High-pressure helium, up to 24 bar, reaches a cryopump's cold head through this pipe, which starts in a flange socket 12.8 mm wide and 6 mm deep, at the origin and pointing along +x, and ends in a coupling socket of the same width, 5 mm deep. Seen from above, the pump's round base has its centre at (-67, -14) and a radius of 101.6 mm, with its underside 13.5 mm above the pipe's axis; the coupling's hexagon is 34.9 mm across corners and must lie outside it, pointing midway between +x and -y. A motor housing lies 19.5 mm below the axis, and from x = 63 its end plate rises to 4.5 mm below it between y = -75 and 47; the hose may pull with 100 N at 37 mm beyond the pipe's end, and 400 are needed a year.

Straight on, a 12.7 mm pipe would hit the end plate, which stands higher than the pipe's underside. So it turns aside first: 15 mm straight, 90 degrees towards -y, 41 mm straight, 45 degrees back, then 20 mm.

It ends at (55, -89), 143 mm from the base's centre, where the coupling's hexagon has room beside the base. The pipe itself reaches x = 59.5 and misses the end plate. All bends lie in one plane and share one 20 mm radius, so a single bending tool makes it from 304L tube. The straight ends leave 9 and 15 mm free outside the sockets.

The 2.4 mm wall is for bending, as pressure stresses it to only 5.4 MPa, at the bore. At 1.6 diameters a thin tube would flatten, while here the outside of the bend still keeps about 1.8 mm. The hose's pull makes at most 100 N × 141 mm = 14 Nm at the flange, under 85 MPa.

The model, in build123d:

```python
"""Supply tube."""

from build123d import *

LINE_D = 12.7
LINE_WALL = 2.4
LINE_BEND = 20
SUPPLY_LINE = [(15, -90), (41, 45), (20, 0)]


def line_path(legs):
    """The centre line of a helium line, from the origin along x."""
    at, way = Vector(0, 0), Vector(1, 0)
    with BuildLine() as path:
        for length, bend in legs:
            at = Line(at, at + way * length) @ 1
            if bend:
                at, way = JernArc(at, way, LINE_BEND, bend) @ 1, way.rotate(Axis.Z, bend)
    return path.wire(), Plane(at, x_dir=(0, 0, 1), z_dir=way).location


legs = SUPPLY_LINE

path = line_path(legs)[0]
with BuildPart() as part:
    with BuildSketch(Plane.YZ):
        Circle(LINE_D / 2)
        Circle(LINE_D / 2 - LINE_WALL, mode=Mode.SUBTRACT)
    sweep(path=path)

result = part.part
```
